Design the lid for the battery compartment at the rear of a robot's base. It also carries the battery board on its inner side, so that board and lid come out together.

From the centre of the opening, which is 210 × 96 mm: eight M6 threads in the casting at 120 mm to each side and 63 mm up and down, at the corners and midway. The machined face ends 80 mm above the centre. A rubber seal, 26 mm wide and 2 mm thick, lies between and should be squeezed by about 0.3 mm. The board is 150 × 72 mm, with holes at 69 and 30 mm from the same centre. It stands on four bought M3 pillars, 10 mm tall, whose threaded ends are 3 mm long. Fitters handle the lid with bare hands. Dusty hall; 300 a year.

The pillars set the thickness. Their threaded ends are 3 mm long, so S235 sheet of 3.04 mm gives them their full thread, six turns, and nothing stands proud outside. No nuts or welded studs are needed, and four M3 threads in the sheet hold the board.

The lid is 262 × 148 mm, which covers the whole seal and stays on the machined face. Eight 6.6 mm holes match the casting. The screws are at most 120 mm apart, close enough for flat sheet to press a soft seal by 0.3 mm, so I add no folded rim.

The board's 150 × 72 mm passes through the opening with room to spare, so the lid lifts straight off with it. A laser cuts the blank. It is tumbled, because people hold it by its edges, and then painted.

The model, in OpenSCAD:

```openscad
// Battery cover.

$fn = 96;

eps = 0.01;

function corners(x, y) = [for (i = [1, -1], j = [1, -1]) [i * x, j * y]];

BAY_MOUTH = [210, 96];
COVER_T = 3.04;
COVER_LAP = 26;

function cover_screws(mouth) = [
    for (i = [-1, 0, 1], j = [-1, 0, 1])
        if (i != 0 || j != 0)
            [i * (mouth[0] + COVER_LAP + 4) / 2, j * (mouth[1] + COVER_LAP + 4) / 2]
];

BOARD_SCREWS = [69, 30];

module oblong(size, radius) {
    offset(r = radius)
        square([size[0] - 2 * radius, size[1] - 2 * radius], center = true);
}

module through(points, thickness, d) {
    for (p = points)
        translate([p[0], p[1], -eps])
            cylinder(d = d, h = thickness + 2 * eps);
}

module cover_blank(mouth, thickness) {
    difference() {
        linear_extrude(height = thickness)
            oblong([for (s = mouth) s + 2 * COVER_LAP], 10);
        through(cover_screws(mouth), thickness, 6.6);
    }
}

module standoff_taps() {
    through(corners(BOARD_SCREWS[0], BOARD_SCREWS[1]), COVER_T, 3);
}

module cover() {
    difference() {
        cover_blank(BAY_MOUTH, COVER_T);
        standoff_taps();
    }
}

cover();
```
